- Box for 400 V switchgear in a compressor cabinet, apart from belts and oil; open in front, where a separate door frame lines it.
- Datum: x from machine's middle, y backward from centre plane, z from floor.
- Tray: floor z 611.5, M8 at x 27, 117, y -190; rims to z 640 at y -250 and x 156.8.
- Left face x -8: hinge screws y -241.5, -227.5, z 676, 1,246; rail screw y -230, z 1,318.
- Right sheet x 156.8: screws (y, z) -233, 1,242; -130, 830. Roof z 1,358.8: screw x 110, y -234.
- Rear wall, centred x 74: rails z 810, 1,030, 1,175, screws 100 apart; transformer z 1,285, screws 56 x 76. Deepest device 92.
- Door switch reaches back to y -220.8.
- Rear cables: M20 x 44, 86, M16 x 124, z 677; M12 x 10, z 955, 1,095, 1,130. Earth M6 x 128, z 930.
- Screws without a size above: M5.
- 1,500 a year.

All devices are fitted and wired from the front, so the cubicle is a box with one open side. It is galvanised sheet, 1.21 thick, laser-cut with every hole and folded. The bare zinc needs no paint and lets bolts and earth stud make metal contact.

- **Depth 150.** The deepest device stands 92 off the rear wall. In depth, 27.6 mm then remain before the door's switch, which is room for wires.
- **Rear wall.** It has press-in nuts for rails and transformer, so they are screwed on from the front alone. All cables but the door's own leave through it, away from the swinging door.
- **Foot of the walls.** The right wall starts 30 above the tray's floor, because the tray's rim stands in its plane. The left wall runs down to the floor, but its lowest 30 start 4 behind the mouth to clear the front rim.
- **Side walls.** Hinge and rail screws pass through plain 5.5 holes, as the door frame inside carries their nuts.

The part in FreeCAD (millimetres):

```python
"""Cubicle. The solid's origin is its left front bottom corner, at x -8, y -250, z 611.5 from the brief's datum; the places listed below are from that datum."""

import FreeCAD as App
import Part
from FreeCAD import Vector
from math import sqrt

RIGHT, BACK, UP = Vector(1, 0, 0), Vector(0, 1, 0), Vector(0, 0, 1)
PLAN = App.Placement()
SIDE = App.Placement(Vector(0, 0, 0), App.Rotation(Vector(1, 1, 1), 120))  # x along y, y along z

CLEAR = {4: 4.5, 5: 5.5, 6: 6.6, 8: 9, 10: 11, 12: 13.5}  # ISO 273
CLINCH = {5: (6.4, 8.7, 2), 6: (8.7, 11, 4)}  # self-clinching nuts: hole, body and height
SCREW_CLEAR = CLEAR[5]
NUT_HOLE = CLINCH[5][0]
LARGE_GLAND_HOLE, SMALL_GLAND_HOLE, SENSOR_GLAND_HOLE = 20.5, 16.5, 12.5  # EN 62444
EARTH_STUD_D = 6
DECK_X0 = -535
DECK_Z = 610
CAB_W = 693
CAB_H = 750
PANEL_T = 1.21
TRAY_T = 1.52
TRAY_RIM = 30
CAB_X1, ROOF_Z, FLOOR_Z = DECK_X0 + CAB_W, DECK_Z + CAB_H, DECK_Z + TRAY_T
JAMB_Y = -250
INNER_H = CAB_H - PANEL_T
HINGE_Y = -277.5
HINGES_Z = (688, 1258)
HINGE_L = 48
LEAF_T = 3
SIDE_SCREW_Y, SIDE_SCREW_Z = 233, 1242
CONTROL_X = 74
CUBICLE_X0, CUBICLE_D = -8, 150
CUBICLE_W, CUBICLE_Y = CAB_X1 - PANEL_T - CUBICLE_X0, JAMB_Y + CUBICLE_D - PANEL_T
RAILS_Z = (810, 1030, 1175)
TRANSFORMER_Z = 1285
SUPPLY_X = 86
ENTRY_Z = 677
CUBICLE = Vector(CUBICLE_X0, JAMB_Y, FLOOR_Z)
LARGE_GLANDS = [Vector(x, CUBICLE_Y + PANEL_T, ENTRY_Z) for x in (SUPPLY_X, 44)]  # supply, motor
SMALL_GLANDS = [Vector(124, CUBICLE_Y + PANEL_T, ENTRY_Z)]  # dryer feed
SENSOR_GLANDS = [Vector(10, CUBICLE_Y + PANEL_T, z) for z in (955, 1095, 1130)]  # transducer, probe, blow-off valve
EARTH_STUDS = [Vector(128, CUBICLE_Y + PANEL_T, 930)]
RAIL_SCREW_Z = ROOF_Z - 42
PANEL_SCREWS = {
    "rails": [Vector(CONTROL_X + x, CUBICLE_Y - 1, z) for z in RAILS_Z for x in (-50, 50)],
    "transformer": [Vector(CONTROL_X + x, CUBICLE_Y - 2, TRANSFORMER_Z + z) for x in (-28, 28) for z in (-38, 38)],
    "right jamb": [Vector(CAB_X1, -SIDE_SCREW_Y, SIDE_SCREW_Z)],
    "right front": [Vector(CAB_X1, -130, 830)],
    "jamb": [Vector(CUBICLE_X0 - LEAF_T, HINGE_Y + y, z - HINGE_L / 4) for z in HINGES_Z for y in (36, 50)],
    "rail right": [Vector(CUBICLE_X0 - PANEL_T, JAMB_Y + 20, RAIL_SCREW_Z)],
    "roof right": [Vector(110, JAMB_Y + 16, ROOF_Z)],
}
M8_BOLTS = {
    "cubicle": [CUBICLE + Vector(x, 60, PANEL_T) for x in (35, 125)],
}


def segment(a, b):
    return Part.LineSegment(a, b).toShape()


def bent(points, r):
    """Edges through points, with each square corner rounded to r."""
    edges, start = [], points[0]
    for a, p, b in zip(points, points[1:], points[2:]):
        u, v = (a - p).normalize(), (b - p).normalize()
        middle = p + (u + v) * (r * (1 - sqrt(0.5)))
        edges.append(segment(start, p + u * r))
        edges.append(Part.Arc(p + u * r, middle, p + v * r).toShape())
        start = p + v * r
    return edges + [segment(start, points[-1])]


def folded(line, t, plane, start, end):
    """Sheet of thickness t on the left of line, bent left at each square corner to the inside radius t, from start to end across the plane."""
    near = [Vector(x, y, start) for x, y in line]
    lefts = [UP.cross((b - a).normalize()) for a, b in zip(near, near[1:])]
    mitres = [lefts[0], *(a + b for a, b in zip(lefts, lefts[1:])), lefts[-1]]
    far = [p + mitre * t for p, mitre in zip(near, mitres)]
    outline = bent(near, 2 * t) + [segment(near[-1], far[-1])] + bent(far[::-1], t) + [segment(far[0], near[0])]
    sheet = Part.Face(Part.Wire(outline)).extrude(UP * (end - start))
    return sheet.transformed(plane.toMatrix())


def pierce(d, way, *groups, reach=5):
    """Holes along way for the screws or fittings of these groups."""
    return [Part.makeCylinder(d / 2, 2 * reach, point - CUBICLE - way * reach, way) for group in groups for point in group]


BEND = 2 * PANEL_T  # a panel's outside bend radius

height = INNER_H - TRAY_T
cubicle = folded([(5, 0), (CUBICLE_D, 0), (CUBICLE_D, height), (5, height)], PANEL_T, SIDE, BEND, CUBICLE_W - 4)
cubicle = cubicle.multiFuse([
    folded([(CUBICLE_W, 0), (CUBICLE_W, CUBICLE_D), (0, CUBICLE_D), (0, 0)], PANEL_T, PLAN, TRAY_RIM, height - BEND),
    folded([(20, CUBICLE_D), (0, CUBICLE_D), (0, 4)], PANEL_T, PLAN, BEND, TRAY_RIM),
]).removeSplitter()

holes = [
    *pierce(CLEAR[8], UP, M8_BOLTS["cubicle"]),
    *pierce(NUT_HOLE, BACK, PANEL_SCREWS["rails"], PANEL_SCREWS["transformer"]),
    *pierce(NUT_HOLE, RIGHT, PANEL_SCREWS["right front"]),
    *pierce(NUT_HOLE, UP, PANEL_SCREWS["roof right"]),
    *pierce(SCREW_CLEAR, RIGHT, PANEL_SCREWS["right jamb"], PANEL_SCREWS["jamb"], PANEL_SCREWS["rail right"]),
    *pierce(LARGE_GLAND_HOLE, BACK, LARGE_GLANDS),
    *pierce(SMALL_GLAND_HOLE, BACK, SMALL_GLANDS),
    *pierce(SENSOR_GLAND_HOLE, BACK, SENSOR_GLANDS),
    *pierce(EARTH_STUD_D, BACK, EARTH_STUDS),
]

result = cubicle.cut(holes).removeSplitter()
Part.show(result)
```
